Datum: middle of the underside; (y, height) in mm.
- Frame of an enclosed linear axis, 1,220 long between two end blocks 110 wide and 108 high.
- Rail 20 wide on the centreline, base at height 35, with 21 M5 screws at 60 pitch reaching 7 below it.
- Carriage running lengthwise: 44 wide from height 39.6, 64 wide from 45.2 to 76.2, then 42 wide to 103, and a neck 40 wide out through the top. The 42 mm part is put in from above.
- Returning belt: 50 wide, height 23.6 to 26.3.
- End blocks: M6 at (±47.5, 99) and (±15, 9), 6 mm dowels at (±37.5, 31). They press on the ends with up to 3,170 N.
- Top: a 60 mm dust strip on magnets 4 x 1.5 at y ±26.
- Movable M6 nuts below at y ±35. On the sides: M3 nuts at height 83, leads at 60, M6 nuts at 20.
- At most 12 kg. Dry, dusty hall.
- 300 a year.

Every feature but the end holes, rail holes and slot entries runs the full length, so the body is an extrusion in 6063-T6. The section is about 3,100 mm², which gives 10 kg and only 1 MPa under the end load.

An extruded face is not true enough for a rail. The underside is faced first, then the seat is milled with the body lying on it. A shoulder 3 mm high lines the rail up. The web under the seat is 7.5 mm thick, enough for the M5 screws' 7 mm.

The top slot is 44 mm wide: 1 mm clear each side of the carriage's 42 mm part as it goes in, 2 mm each side of the neck as it runs, and covered 8 mm each side by the strip. The return chamber, 58 x 14 mm, leaves the belt 4 mm each side. Screw ports for the end blocks are part of the section and only need tapping. The side slots are the same left and right, and widen at chosen ends so that nuts can be dropped in or, at height 60, the leads can come out.

The part in build123d (millimetres):

```python
"""Body. x runs along it from one end; y and z are the brief's y and height."""

from build123d import *

CORE = {3: 2.5, 4: 3.3, 5: 4.2, 6: 5.0, 8: 6.8}
LEAD_IN = 0.5
PRESS = 0.02
REAM_ROOM = 1.5  # reamed depth under a dowel
UP = Rot(0, 0, 0)
LEFT, RIGHT = Rot(0, -90, 0), Rot(0, 90, 0)
SIDES = (-1, 1)
HANGING = (Align.CENTER, Align.CENTER, Align.MAX)
WIDTH, HEIGHT, EDGE_R = 110, 108, 3
SIDE = WIDTH / 2
BODY_L = 1220
SLOT_8 = (8.5, 3, 14.5, 9, 28)  # T-slot for size 8 nuts: mouth, lip, chamber, depth, length of the entry
SLOT_6 = (6, 2, 10, 6, 20)  # T-slot for size 6 nuts
SENSOR_SLOT_Z, CABLE_SLOT_Z, FOOT_SLOT_Z = 83, 60, 20
SIDE_SLOTS = [(SENSOR_SLOT_Z, SLOT_6, (0, BODY_L)), (CABLE_SLOT_Z, SLOT_8, (BODY_L,)), (FOOT_SLOT_Z, SLOT_8, (0,))]  # height, size, ends with an entry
BASE_SLOT_Y = 35
ENTRY_R, SLOT_R = 3.5, 0.5  # the entries' corners are rounded for the cutter
TOP_SLOT = 44
WEB_Z, RAIL_Z, SHOULDER = 34, 35, (4, 3)  # top of the web, rail seat, datum shoulder
SEAT_Y = -12  # free edge of the rail seat
CARRIAGE_ROOM = [(TOP_SLOT / 2, HEIGHT + 5), (TOP_SLOT / 2, 103.5), (43, 103.5), (43, 91), (46, 91), (46, 70.5), (43, 70.5),
                 (43, 49.5), (51, 49.5), (51, 30.5), (44, 30.5), (44, 37.5), (29, 37.5), (29, WEB_Z)]
RETURN_ROOM = [(29, 27.5), (29, 13.5), (25, 13.5), (25, 4), (20, 4), (20, 13.5), (10, 13.5), (10, 4)]  # for the belt's lower run
SIDE_VOIDS = [(10.5, 12, 37.75, 18), (6.5, 6.5, 48.5, 6.5)]  # wide, high, y, z
TOP_PORT, LOW_PORT, PORT_SLIT, PORT_THREAD = (47.5, 99), (15, 9), 2.5, 18  # M6 screw ports
PORTS = [(s * y, z) for y, z in (TOP_PORT, LOW_PORT) for s in SIDES]
END_DOWELS = [(s * 37.5, 31) for s in SIDES]
DOWEL_D = 6
DOWEL_L = 16
DOWEL_HOLE = DOWEL_L / 2 + REAM_ROOM
MAGNET_Y, MAGNET_W, MAGNET_T, MAGNET_PLAY = 26, 4, 1.5, 0.1
RAIL_W = 20
RAIL_PITCH = 60
RAIL_HOLES = [k * RAIL_PITCH for k in range(-10, 11)]


def spots(facing, points):
    """Places for holes and screws on a face that looks the given way."""
    return Locations(*[Pos(*point) * facing for point in points])


def drilled(d, depth):
    Cylinder(d / 2, depth, align=HANGING, mode=Mode.SUBTRACT)


def bored(d, depth):
    """A seat with its lead-in."""
    drilled(d, depth)
    Cone(d / 2, d / 2 + LEAD_IN, LEAD_IN, align=HANGING, mode=Mode.SUBTRACT)


def mirrored(half):
    """A closed outline from its right half."""
    return half + [(-u, v) for u, v in reversed(half)]


def outline(points, radius=0):
    with BuildSketch() as shape:
        with BuildLine():
            Polyline(points, close=True)
        make_face()
        if radius:
            fillet(shape.vertices(), radius)
    return shape.sketch


def end_section():
    """Outline that body, end blocks and end covers share."""
    with BuildSketch() as section:
        Rectangle(WIDTH, HEIGHT, align=(Align.CENTER, Align.MIN))
        fillet(section.vertices().group_by(Axis.Y)[-1], EDGE_R)
    return section.sketch


def t_slot(size):
    """A T-slot that opens toward +x at the origin."""
    mouth, lip, chamber, depth, _ = size
    half = [(mouth / 2, 2), (mouth / 2, -lip), (chamber / 2, -lip), (chamber / 2, -depth)]
    return outline([(v, u) for u, v in mirrored(half)], SLOT_R)


def body_section():
    """The extrusion, with the rail seat as milled."""
    with BuildSketch() as section:
        add(end_section())
        add(outline(mirrored(CARRIAGE_ROOM), 1), mode=Mode.SUBTRACT)
        add(outline(mirrored(RETURN_ROOM), 1), mode=Mode.SUBTRACT)
        shoulder_w, shoulder_h = SHOULDER
        with Locations((SEAT_Y, WEB_Z)):
            Rectangle(RAIL_W / 2 - SEAT_Y, RAIL_Z - WEB_Z, align=Align.MIN)
        with Locations((RAIL_W / 2, WEB_Z)):
            Rectangle(shoulder_w, RAIL_Z + shoulder_h - WEB_Z, align=Align.MIN)
        for s in SIDES:
            for z, size, _ in SIDE_SLOTS:
                with Locations(Location((s * SIDE, z), 90 - 90 * s)):
                    add(t_slot(size), mode=Mode.SUBTRACT)
            with Locations(Location((s * BASE_SLOT_Y, 0), -90)):
                add(t_slot(SLOT_8), mode=Mode.SUBTRACT)
            for wide, high, y, z in SIDE_VOIDS:
                with Locations((s * y, z)):
                    RectangleRounded(wide, high, 2, mode=Mode.SUBTRACT)
            with Locations((s * MAGNET_Y, HEIGHT)):
                Rectangle(MAGNET_W + 2 * MAGNET_PLAY, 2 * (MAGNET_T + MAGNET_PLAY), mode=Mode.SUBTRACT)
            for (y, z), opens in ((TOP_PORT, 90 + 90 * s), (LOW_PORT, 90)):
                with Locations(Location((s * y, z), opens)):
                    Circle(CORE[6] / 2, mode=Mode.SUBTRACT)
                    Rectangle(6, PORT_SLIT, align=(Align.MIN, Align.CENTER), mode=Mode.SUBTRACT)
    return section.sketch


with BuildPart() as body:
    extrude(Plane.YZ * body_section(), BODY_L)
    for s in SIDES:  # entries for the slot nuts, and the leads' way out
        for z, (_, lip, chamber, _, entry), ends in SIDE_SLOTS:
            with BuildSketch(Plane.XZ.offset(-s * SIDE)):
                with Locations(*[(x, z) for x in ends]):
                    RectangleRounded(2 * entry, chamber, ENTRY_R)
            extrude(amount=s * (lip + SLOT_R), mode=Mode.SUBTRACT)
    _, lip, chamber, _, entry = SLOT_8
    with BuildSketch():
        with Locations(*[(0, s * BASE_SLOT_Y) for s in SIDES]):
            RectangleRounded(2 * entry, chamber, ENTRY_R)
    extrude(amount=lip + SLOT_R, mode=Mode.SUBTRACT)
    with spots(UP, [(BODY_L / 2 + x, 0, RAIL_Z) for x in RAIL_HOLES]):
        drilled(5, RAIL_Z - RETURN_ROOM[0][1])
    for x, facing in ((0, LEFT), (BODY_L, RIGHT)):
        with spots(facing, [(x, y, z) for y, z in PORTS]):
            drilled(6, PORT_THREAD)
        with spots(facing, [(x, y, z) for y, z in END_DOWELS]):
            bored(DOWEL_D - PRESS, DOWEL_HOLE)

result = body.part
```
